Cardboard dust must stay out of a robot joint whose electronics sit under a plastic cap. The seal between cap and housing is still to be designed.

- The rim is flat and egg-shaped. Its radius from the joint's axis is 124 mm at 0°, 118 mm at 45°, 105 mm at 90°, 109 mm at 135° and 105 mm at 180°, and both sides are alike.
- The housing's wall at the rim is 6 mm thick.
- Four M4 screws, at (95.9, ±60.0) and (-64.3, ±76.7) mm. There the housing has round bosses of 13 mm.
- The cap stands on the housing with an 8 mm collar round each screw, which leaves a gap of 1 mm all round.
- The cap's wall is 3 mm thick at the rim, and flush with the housing outside.
- The cap is moulded ABS and bends between its screws, which are up to 160 mm apart.
- It is opened for service and closed again.
- 400 a year.

The cap can press hard only at its four screws, so the seal must close with very little force in between. Solid rubber would push the ABS up midway and leak there. I use soft closed-cell NBR foam, cut from 1.5 mm sheet. The collars set the gap at 1 mm, a squeeze of a third, and the foam still has some left where the cap bows.

The strip follows the rim. It starts 0.3 mm inside the outline, so it doesn't show, and ends at the wall's inner edge, which makes it 5.7 mm wide. The cap's 3 mm wall squeezes only the outer 2.7 mm of that, an unbroken line that is enough against dust; the rest lies free and makes the strip easier to handle. At each screw it widens to a 13 mm eye that matches the boss. The eye's 9 mm hole clears the 8 mm collar, so the cap stands on metal and not on foam. Fillets of 2 mm where the eyes join the strip keep it from tearing when the cap is lifted.

CAD program (build123d, mm):

```python
"""Large gasket."""

import math
from types import SimpleNamespace as Sizes
from build123d import *

GAP = 1  # between two links that turn on each other
FULLNESS = 0.035
BLUNT = 2
BLEND = 0.035
CAP_BOSS_R = 6.5
CAP_DRAFT = 1.5
CAP_ANGLES = (32, -32, 130, -130)
CAP_INSET = 8.5
GASKET_T = 1.5
CAP_STOP_D = {3: 6.5, 4: 8}  # by screw: the collars on which a cap stands
SEAL_W = 6
CAN_FLOOR = 11
BRAKE_PILOT = 1.5
BEARING_W = 7
WEB = 6
POCKET = 11
HEAD_H = 7
LEAD = 0.5
WAVE_H = 1
RETAINER = Sizes(t=1.9, inward=3.5, outward=20, circle=11, m=3, l=8, screws=6, nip=0.1, play=0.4)  # diameters from the bearing's
SHIELD = Sizes(web=4, spigot=2, boss=68, lip=2, journal=45, bearing=58, shoulder=48.5, m=4, l=14, screws=6)
GENERATOR = Sizes(hub=50, seal=62, pilot=6, web=10, rise=3.5, race=14, well=44.5, tube_seal=47, boss=56)  # its hub is hard and ground, for the seal's lip
SHAFT_SEAL_W = 7
POWER_D = 4.9
POST_BACK = 4
MINI_FIT = (38, 10)
MEGA_FIT = (24, 5.7)
MICRO_FIT = (18, 3)
JST_PH = (8, 2)
WIDE = Sizes(name="Wide", journal=40, bearing=52, hub=38, flats=36, ring_seat=35, bore=31, tube=28, tube_stock=28.575, tube_seat=25, tube_bore=21, tube_bearing=37, tube_bearing_w=7, tube_bearing_no=6805,
             brake_d=110, brake_pcd=98, screw=4, ring_d=54, ring_g=(60, 72), reader=10, pocket_d=84, mount_d=118, notch=20, notch_r=45, post_r=53, post_h=15, board_d=136, wire=POWER_D,
             sockets={"motor": (55, 0, MINI_FIT), "brake": (53, -27, JST_PH), "thermistor": (53, 27, JST_PH), "motor encoder": (23, -53, JST_PH), "output encoder": (23, 53, JST_PH),
                      "branch power": (-10, 48, MINI_FIT), "branch control": (10, 36, MICRO_FIT), "tube power": (-50, 14, MINI_FIT), "tube control": (-50, -14, MICRO_FIT),
                      "wrist power": (-29, 16, MEGA_FIT)})
VEE = Sizes(face=11, lip=180, lip_t=4.5, neck=169, flank=12, pilot=3, pin_pcd=160)


def mount_height(k):
    return POCKET + k.tube_bearing_w + WAVE_H + 2


def joint_size(**sizes):
    """A joint's sizes, with the levels along its axis that follow from them."""
    usual = dict(shell=sizes["name"], flared=False, blend=BLEND * sizes["d"], point=BLUNT, fullness=FULLNESS, crown=1, cap_draft=CAP_DRAFT, cap_angles=CAP_ANGLES)
    s = Sizes(**usual | sizes)
    s.r = s.d / 2
    s.out = s.front - SEAL_W  # the reducer's output face
    s.seat = s.out - s.gear.outz  # underside of its flange
    s.ledge = s.seat - s.can_flange  # the housing's face that carries can and reducer
    s.back = s.seat - s.gear.depth
    s.shielded = not s.gear.shaft
    s.step = s.back - SHIELD.web * s.shielded - 1  # where the can narrows to the stator
    s.stack_top = s.step - 1.5 - s.motor.head
    s.stack_end = s.stack_top - s.motor.stack
    s.lip_seat = s.back + SHIELD.spigot - SHAFT_SEAL_W  # in the end shield: the seal's back, and the front bearing's
    s.race = s.lip_seat - LEAD - BEARING_W
    s.stub = s.lip_seat + GENERATOR.pilot if s.shielded else s.stack_end - 2 + WEB  # where the rotor's shaft meets the reducer's input
    s.floor = s.stack_end - s.motor.head - 2.5  # the rear bearing's front
    s.can_floor = s.floor + (-RETAINER.nip if s.shielded else RETAINER.play)
    s.brake_top = s.floor - CAN_FLOOR + BRAKE_PILOT
    s.brake_end = s.brake_top - s.brake_h
    s.mount_h = mount_height(s.kit)
    s.mount_end = s.brake_end - s.mount_h
    s.tube_end = s.mount_end - HEAD_H - 1
    s.board = s.mount_end - s.kit.post_h
    s.spigot_l = VEE.face + VEE.pilot if s.clamped else s.socket
    s.tip = s.front + GAP + s.spigot_l  # end of the output flange's spigot
    s.cup = s.spigot / 2 - s.spigot_wall  # radius of its hollow
    s.post = min(s.cup, s.spigot / 2 - 5) - POST_BACK  # and of the harness's post in it
    s.screw_line = s.band / 2  # radial screws, from the mouth of a socket
    s.pin_line = s.band - s.pin / 2 - 1.5  # and the radial dowel that clocks the spigot in it
    s.lead_r = (s.motor.od + s.motor.gap_d) / 4 - 0.5
    return s


LARGE = joint_size(
    name="Large", d=210, front=115, branch=150, rim=110, egg=124, cap_h=20, cap_edge=5, dome=30, slant=0, band=22,
    wall=6, ring=20, clamped=True, socket=15, spigot=150, spigot_wall=3, land=186, seal=198, pin=6, pin_l=16, cap_m=4, cap_l=25, grip=15,
    can_d=158, can_flange=8, disc=12, dowel=6, brake_h=30, brake_nm=12, brake_w=22, brake_g=1700, kit=WIDE, core=4.9, lead_hole=12.5, dive=95, rated=688, peak=1530, speed=130,
    gear=Sizes(size=50, ratio=160, nm=688, od=190, ft=16, pcd=174, m=8, l=40, body=152, nose=158, depth=40, outz=32, outd=112, opcd=84, om=12, ol=30, on=8,
               bore=31, way=40, shaft=0, mouth=128, wide=20, ipcd=38, im=3, il=16, oring=130, spcd=140, grams=(6200, 1900, 950)),
    motor=Sizes(od=150, stack=25, head=7.5, gap_d=116, bore=98, rim=3, slots=36, poles=42, nm=9, rpm=3500, grams=(877, 355, 603)))
CUT = Mode.SUBTRACT


def polar(r, angle):
    return r * math.cos(math.radians(angle)), r * math.sin(math.radians(angle))


def spaced(n, start=0):
    return [start + 360 * k / n for k in range(n)]


def egg_radius(s, angle, grown=1.0, blunt=False):
    """The outline of a cap: round, drawn out toward the branch. grown = 0 is the plain barrel."""
    a = math.radians(angle)
    drawn = 1 - abs(math.sin(a)) ** (BLUNT if blunt else s.point) if math.cos(a) > 0 else 0
    return s.r + grown * ((s.egg - s.r) * drawn + s.fullness * s.r * math.sin(2 * a) ** 2)


def egg(s, z, inset=0.0, grown=1.0, share=1.0, slant=0.0, blunt=False):
    """A section at z. With slant it turns about its tip, so that its round end rises."""
    a = math.radians(slant)
    points = [polar((egg_radius(s, b, grown, blunt) - inset) * share, b) for b in spaced(24, 180)]
    with BuildSketch(Plane((0, 0, z + s.egg * math.tan(a)), (math.cos(a), 0, -math.sin(a)), (math.sin(a), 0, math.cos(a)))) as sketch:
        with BuildLine():
            add(Edge.make_spline([Vector(x / math.cos(a), y) for x, y in points], periodic=True, parameters=list(range(25))))
        make_face()
    return sketch.sketch


def cap_screws(s):
    return [polar(egg_radius(s, a) - CAP_INSET, a) for a in s.cap_angles]


def seam_drop(s, x):
    """How much further the cap's skirt reaches at x than at its tip."""
    return (s.egg - x) * math.tan(math.radians(s.slant))


def seam_place(s):
    """The seam's plane, in the cap's frame."""
    return Pos(0, 0, -seam_drop(s, 0)) * Rot(0, -s.slant, 0)


s = LARGE

flat, ears = Plane(seam_place(s)), [(x / math.cos(math.radians(s.slant)), y) for x, y in cap_screws(s)]
with BuildPart() as gasket:
    with BuildSketch() as shape:
        add(flat.to_local_coords(egg(s, 0, 0.3, slant=-s.slant)))
        add(flat.to_local_coords(egg(s, 0, s.wall, slant=-s.slant)), mode=CUT)
        with Locations(*[Pos(*at) * Rot(0, 0, a) for at, a in zip(ears, s.cap_angles)]):
            Circle(CAP_BOSS_R)
            Circle(CAP_STOP_D[s.cap_m] / 2 + 0.5, mode=CUT)
        fillet([v for v in shape.vertices() if any(abs(math.dist((v.X, v.Y), at) - CAP_BOSS_R) < 0.01 for at in ears)], 2)
    extrude(amount=GASKET_T)

result = gasket.part
```
